Under a drone's motor pod, a rubber holder carries a spray rod that can be knocked by the crop. Its oblong flange, 38 x 27 mm and 3 mm thick, lies against the pod and has to be held there evenly. The pod meets it with a ring round the rod's axis, 16.4 mm inside and 21 mm outside, and with a 6.8 mm boss round each spigot; elsewhere the pod stands at least 1.5 mm clear of it. Take the rod's axis as datum. A round rubber neck 20 mm across hangs down from the flange's middle. Two metal spigots, 6 mm across with M3 threads, come down through the flange at ±13.5 mm along its length and end 2.5 mm below the pod's face. Spray runs over everything. We build 20,000 of these joints a year.

Screw heads alone would pull through rubber when the rod is struck, so a metal plate spreads the force over the flange. I give it the flange's own size, 38 x 27 mm, with full round ends.

The spigots are 0.5 mm shorter than the rubber is thick. The plate stops on them however hard the screws are turned, and the flange is squeezed by a sixth wherever the pod backs it. With a ring 21 mm outside, that is almost nowhere: the plate begins 10.2 mm from the axis and the ring ends at 10.5 mm, so only a strip 0.3 mm wide is pinched round the neck, and the rubber outside it can bend up into the gap. I therefore ask the pod's designer for a ring 27 mm outside, still 16.4 mm inside. It ends 13.5 mm from the axis, level with the plate's long sides, and backs a band 3.3 mm wide round the neck, broken only by the spigots. The flange's ends beyond the spigots stay unbacked, but the rod pulls at the neck. The plate needs no change for this, but it holds the flange evenly round the neck only on a pod with the wider ring.

The centre hole is 20.4 mm, 0.2 mm clear of the neck all round. That leaves 1.6 mm of metal between it and each 3.4 mm screw hole, just over the sheet's 1.5 mm thickness, so it can still be pierced cleanly. At 20,000 a year a die is the cheapest way to make a flat piece like this. 5052-H32 stamps well and, anodised, stands the spray.

The model, in build123d:

```python
"""Holder plate. Screwed down on the pod's two spigots, it leaves 2.5 mm for the 3 mm rubber flange"""

from build123d import *

CUT = Mode.SUBTRACT
SIDES = (1, -1)
M3_CLEAR = 3.4
ROD_SCREWS = [(s * 13.5, 0) for s in SIDES]
RUBBER_FLANGE = (38, 27)
RETAINER_T = 1.5
RETAINER_BORE = 20.4

with BuildPart() as part:
    with BuildSketch():
        SlotOverall(*RUBBER_FLANGE)
        Circle(RETAINER_BORE / 2, mode=CUT)
        with Locations(*ROD_SCREWS):
            Circle(M3_CLEAR / 2, mode=CUT)
    extrude(amount=RETAINER_T)

result = part.part
```
